Fingertips of an artificial hand have to hold a coin or a glass without slipping, and a technician should be able to replace them. We fit four per hand, 2,000 a year.

The datum is the centre of the finger's flat end face, x outward, z toward the fingernail side. The finger there is rounded, 12.2 mm wide and 12.4 mm high. From it stands a hard tongue, 7.6 mm wide, 4.8 mm thick and 11 mm long. Both broad faces carry a square barb, 0.8 mm high, from x 6 to 7; from there the tongue tapers to 3.6 mm thick at its end. The grip comes from below, with up to 32 N at x 8. Sideways it can be 44 N, and objects also try to roll the tip about x. Expect dust, sweat and cleaning with alcohol.

Grip and easy replacement both point to a soft cap that is pushed over the tongue and needs no glue. It is silicone, pressed in a mould round a core of the tongue's shape.

The pocket copies the tongue but is 0.1 mm smaller on each side, so the cap sits stretched. The square barbs hold it against pulling off, and the tongue's flat faces stop it rolling.

The cap is 16 mm long, which leaves 5 mm of solid rubber ahead of the tongue. Below the barbs about 3 mm of rubber remains to shape itself to an object, and the sides have 2.3 mm.

At the seam the section is 12 x 12.3 mm and rounded, just inside the finger's outline. From there the gripping side becomes flatter, for a broader contact, and the end closes in a dome 5.5 mm deep.

The part in FreeCAD (millimetres):

```python
"""Finger pad."""

import math
import FreeCAD as App
import Part
from FreeCAD import Vector

SPIGOT = (7.6, 4.8)
SPIGOT_L = 11
BARB = 0.8
BARB_X = 6
PAD_STRETCH = 0.1


def spline(points, start, end):
    """A smooth cubic through points at parameters 0, 1, 2..., with the given end derivatives."""
    last = len(points) - 1
    slopes = [start, *((b - a) * 0.5 for a, b in zip(points, points[2:])), end]
    for _ in range(40):
        for k in range(1, last):
            slopes[k] = ((points[k + 1] - points[k - 1]) * 3 - slopes[k - 1] - slopes[k + 1]) * 0.25
    poles = [points[0], points[0] + start * (1 / 3)]
    for k in range(1, last):
        poles.append(points[k] * 2 - points[k + 1] + (slopes[k] * 2 + slopes[k + 1]) * (1 / 3))
    poles += [points[-1] - end * (1 / 3), points[-1]]
    curve = Part.BSplineCurve()
    curve.buildFromPolesMultsKnots(poles, [4] + [1] * (last - 1) + [4], [float(k) for k in range(last + 1)], False, 3)
    return curve.toShape()


def section(x, y0, y1, z0, z1, above, below, mid):
    """The outline across x, widest at mid. above, below: 2 an ellipse, 6 nearly square."""
    y, half, edges = (y0 + y1) / 2, (y1 - y0) / 2, []
    for high, power in ((z1 - mid, above), (z0 - mid, below)):
        turns = [k * math.pi / 400 for k in range(401)]
        rise = [abs(math.sin(t)) ** (2 / power) if 0 < k < 400 else 0 for k, t in enumerate(turns)]
        fine = [Vector(x, y + half * math.copysign(abs(math.cos(t)) ** (2 / power), math.cos(t)), mid + high * r) for t, r in zip(turns, rise)]
        run = [0]
        for a, b in zip(fine, fine[1:]):
            run.append(run[-1] + (b - a).Length)
        points, i = [fine[0]], 0
        for k in range(1, 12):
            s = run[-1] * k / 12
            while run[i + 1] <= s:
                i += 1
            points.append(fine[i] + (fine[i + 1] - fine[i]) * ((s - run[i]) / (run[i + 1] - run[i])))
        points.append(fine[-1])
        way = Vector(0, 0, math.copysign(run[-1] / 12, high))
        edges.append(spline(points, way, way * -1))
    return Part.Wire(edges)


def even(rows, count):
    """Rows at even steps, on curves that pass through the given ones and never overshoot them."""
    steps = [math.hypot(b[0] - a[0], b[1] - a[1]) for a, b in zip(rows, rows[1:])]
    rates = [[(v - u) / h for u, v in zip(a, b)] for a, b, h in zip(rows, rows[1:], steps)]
    slopes = [rates[0], *([2 * p * q / (p + q) if p * q > 0 else 0 for p, q in zip(a, b)] for a, b in zip(rates, rates[1:])), rates[-1]]
    out = []
    for i in range(count):
        s, k = i * sum(steps) / (count - 1), 0
        while k < len(steps) - 1 and s > steps[k]:
            s, k = s - steps[k], k + 1
        t, h = s / steps[k], steps[k]
        out.append([(1 + 2 * t) * (1 - t) ** 2 * a + t * (1 - t) ** 2 * h * p + t * t * (3 - 2 * t) * b + t * t * (t - 1) * h * q for a, b, p, q in zip(rows[k], rows[k + 1], slopes[k], slopes[k + 1])])
    return out


def domed(row, depth):
    x, y0, y1, z0, z1, *rest, mid = row
    y = (y0 + y1) / 2
    return [(x + depth * (1 - math.sqrt(1 - f * f)), y + (y0 - y) * f, y + (y1 - y) * f, mid + (z0 - mid) * f, mid + (z1 - mid) * f, *rest, mid) for f in (0.12, 0.2, 0.3, 0.4, 0.5, 0.6, 0.7, 0.8, 0.87, 0.93, 0.97, 0.99, 1)]


def body(rows, end, count=20):
    """A smooth solid along x; end is the depth of the dome."""
    rows = rows[:-1] + domed(rows[-1], -end)[::-1]
    return Part.makeLoft([section(*r) for r in even(rows, count)], True, False, False, 8)


def outline(corners, y, inset=0.0):
    """An anticlockwise polygon of corners (x, z) at y, with its sides moved in by inset."""
    points = []
    for before, here, after in zip(corners[-1:] + corners[:-1], corners, corners[1:] + corners[:1]):
        a = Vector(before[1] - here[1], 0, here[0] - before[0]).normalize()
        b = Vector(here[1] - after[1], 0, after[0] - here[0]).normalize()
        points.append(Vector(here[0], y, here[1]) + (a + b) * (inset / (1 + a.dot(b))))
    return Part.makePolygon(points + points[:1])


def spigot(width, thickness, less=0.0):
    """The flat, barbed tongue that keys a tip pad against rolling and traps it; less makes the pad's pocket."""
    neck, head = thickness / 2 - less, thickness / 2 + BARB - less
    side = [(-0.5, -neck), (BARB_X, -neck), (BARB_X, -head), (BARB_X + 1, -head), (SPIGOT_L, 0.6 - neck)]
    side += [(x, -z) for x, z in side[::-1]]
    reach = width / 2 - less
    half = Part.makeLoft([outline(side, 0), outline(side, reach, reach * math.tan(math.radians(1)))], True, True)
    half = half.makeFillet(0.6, [e for e in half.Edges if e.CenterOfMass.y > reach - 0.01 and e.CenterOfMass.x > 0])
    return half.fuse(half.mirror(Vector(0, 0, 0), Vector(0, 1, 0))).removeSplitter()


rows = [(0, -6, 6, -6.2, 6.1, 2.4, 2.4, 0), (6, -6, 6, -6.3, 5.8, 2.4, 3.5, 0), (16, -5.8, 5.8, -5.7, 5.2, 2.4, 3.5, 0)]
dome = 5.5
tongue = SPIGOT

result = body(rows, end=dome, count=14).cut(spigot(*tongue, PAD_STRETCH)).removeSplitter()
Part.show(result)
```
